The round cover of a robot's tower is screwed to the frame on one side of its arm slot. On the other side there is no frame, and this part gives the cover's lower screw something to hold.

- Datum: tower axis, and the top of the turning disc that the part stands on. The disc is 168 mm across and 12 mm thick.
- An M4 x 20 countersunk screw comes up through the disc at x = 66, y = -36 mm.
- The cover's inner face is flat, at x = 72 mm. Its M3 x 10 screw passes 3 mm of wall at y = -36 mm, 39 mm above the disc.
- The arm's slot begins at y = -28 mm and must stay free.
- Somebody may push on the cover: 20 N at the screw, along x.
- Needed: 400 a year.

Two threads at right angles and a flat face against the cover are all this asks, so a length of square aluminium bar will do, sawn and then tapped in a jig.

With its middle on the M4 screw, a 12 mm bar just reaches the cover's inner face at x = 72. Its side lies at y = -30, 2 mm clear of the slot, and its outer corner at radius 83.4, just inside the disc's edge.

The foot has an M4 thread 10 mm deep; the screw enters 8 mm. The M3 thread runs right through at 39 mm, so there is no blind hole to clear of chips. The bar is 50 mm long, which leaves 11 mm above that thread.

A push of 20 N at 39 mm gives 780 N mm at the foot. That is 780 / 288 = 2.7 MPa in the bar, and about 130 N in the M4 screw, prying over half the width.

The part in OpenSCAD (millimetres):

```openscad
// Shell post. The origin is the middle of its foot, on the M4 screw's axis:
// x = 66, y = -36 from the tower axis, on top of the disc. The axes run as in the brief.

$fn = 96;

FOOT_H = 3;
CHASSIS_T = 6;
SHEET = 1.5;
FLOOR_SEAT_Z = FOOT_H + 4;
FLOOR_SPACER = 6;
FLOOR_Z = FLOOR_SEAT_Z + FLOOR_SPACER;
CHASSIS_Z = FLOOR_Z + CHASSIS_T;
PIVOT_H = 65;
SHOULDER_H = 2;
FLANGE_H = 7.5;
PIVOT_Z = CHASSIS_Z + PIVOT_H;
FLAG_Z = PIVOT_Z + SHOULDER_H + FLANGE_H;
PULLEY_H = 19;
TABLE_T = 12;
TABLE_Z = FLAG_Z + SHEET + PULLEY_H;
MAST_Z = TABLE_Z + TABLE_T;
SHELL_ZS = [165, 315, 465];
SHELL_POST = 12;
SHELL_POST_H = 50;
PITCH = [[2, 0.4], [2.5, 0.45], [3, 0.5], [4, 0.7], [5, 0.8]];
eps = 0.01;

// A hole from the origin up along z, open at the bottom.
module drill(d, depth) {
    translate([0, 0, -eps])
        cylinder(d = d, h = depth + eps);
}

// Blind threads, with the core hole two pitches deeper.
module tap(d, depth) {
    pitch = lookup(d, PITCH);
    drill(d, depth);
    drill(d - pitch, depth + 2 * pitch);
}

difference() {
    translate([-SHELL_POST / 2, -SHELL_POST / 2, 0])
        cube([SHELL_POST, SHELL_POST, SHELL_POST_H]);
    tap(4, 10);
    translate([-SHELL_POST / 2, 0, SHELL_ZS[0] - MAST_Z])
        rotate([0, 90, 0])
            drill(3, SHELL_POST + eps);
}
```
